- Stiffens the 12 mm perforated top of a welding table from below.
- Datum: middle of the rib's length, at the top's underside.
- Ends meet two walls 1456 mm apart; a weld seam runs in the corner between top and wall.
- Three ribs cross it at -425, -25 and 425 mm. They are 6 mm thick and 160 mm deep, and slotted from above to half depth.
- Holes in the top lie 25 mm from the rib's mid-plane, and so do holes in the walls. Tools need 20 mm clear round each axis. The walls' middle row, 88 mm down, should have more.
- Load: 5.7 kN spread along it.
- Hands must reach through to the bays between the crossing ribs.
- The walls end 188 mm down.
- Needed: 1,200 a year.

Tool room leaves 5 mm either side of the mid-plane, so no web thicker than 10 mm fits. A 6 x 160 mm web of S355, laser cut, is enough: at a slot, the upper 77 mm of web with 400 mm of the top sees about 73 MPa (1.03 kNm).

The slots open downwards to take the crossing ribs. They are 6.8 mm wide for 6 mm plate, with the 0.8 mm of play all on one side so the other flank locates. Their round ends lie 83 mm up.

The upper corners are cut off by 10 mm to clear the seam. A notch 30 mm long and 32 mm high at each end opens the room beside the walls' middle row from 22 to 27 mm. Four windows, 80 mm high and 125 or 150 mm wide, let a hand through, with 40 mm of web left above and below.

The model, in FreeCAD:

```python
"""Cross rib, drawn flat: X runs along it, Y points up to the top, Z goes through its thickness.

The origin is at the middle of its length and depth, 80 mm below the top's underside, on one face of the web.
"""

import FreeCAD as App
import Part
from FreeCAD import Vector

WIDTH = 1480
HEIGHT = 880
BOX_H = 200
PLATE = 12  # top and walls as faced; one quick bolt grips in all five faces
INNER_W = WIDTH - 2 * PLATE
RIB_AT = (-425, -25, 425)  # the long ribs stand like the cross ribs
RIB_T, RIB_H = 6, 160
RIB_PLAY = 0.8  # all on one side of a slot, whose other flank locates the crossing rib
RIB_SNIPE = 10  # clears the seam between top and wall
NOTCH_L, NOTCH_H, NOTCH_R = 30, 32, 3  # room beside the walls' middle row
WINDOW_H, WINDOW_R, WINDOW_POST = 80, 25, 50  # hand holes in the inner bays
UNDER_Z = HEIGHT - PLATE
RIB_Z = UNDER_Z - RIB_H / 2
MID_ROW_Z = HEIGHT - BOX_H / 2
length = INNER_W
slot_side = -1


def rounded_block(x, y, width, height, radius):
    """Block through the rib's thickness, centred on x, y, with rounded corners."""
    block = Part.makeBox(width, height, RIB_T, Vector(x - width / 2, y - height / 2, 0))
    corners = [e for e in block.Edges if e.BoundBox.ZLength > RIB_T / 2]
    return block.makeFillet(radius, corners)


def slot_block(x):
    """Block for a slot from the rib's edge to its middle, with a round end."""
    r = (RIB_T + RIB_PLAY) / 2
    end = Part.Arc(Vector(x - r, 0, 0), Vector(x, -slot_side * r, 0), Vector(x + r, 0, 0))
    sides = Part.makePolygon([
        Vector(x + r, 0, 0),
        Vector(x + r, slot_side * RIB_H, 0),
        Vector(x - r, slot_side * RIB_H, 0),
        Vector(x - r, 0, 0),
    ])
    return Part.Face(Part.Wire([end.toShape()] + sides.Edges)).extrude(Vector(0, 0, RIB_T))


flat = Part.makePolygon([
    Vector(-length / 2, -RIB_H / 2, 0),
    Vector(length / 2, -RIB_H / 2, 0),
    Vector(length / 2, RIB_H / 2 - RIB_SNIPE, 0),
    Vector(length / 2 - RIB_SNIPE, RIB_H / 2, 0),
    Vector(-length / 2 + RIB_SNIPE, RIB_H / 2, 0),
    Vector(-length / 2, RIB_H / 2 - RIB_SNIPE, 0),
    Vector(-length / 2, -RIB_H / 2, 0),
])
web = Part.Face(flat).extrude(Vector(0, 0, RIB_T))

cuts = [
    rounded_block(x, MID_ROW_Z - RIB_Z, 2 * NOTCH_L, NOTCH_H, NOTCH_R)
    for x in (-length / 2, length / 2)
]
cuts += [slot_block(at + RIB_PLAY / 2) for at in RIB_AT]
for left, right in zip(RIB_AT, RIB_AT[1:]):
    window = (right - left - 3 * WINDOW_POST) / 2
    for side in (-1, 1):
        x = (left + right) / 2 + side * (window + WINDOW_POST) / 2
        cuts.append(rounded_block(x, 0, window, WINDOW_H, WINDOW_R))

result = web.cut(cuts)
Part.show(result)
```
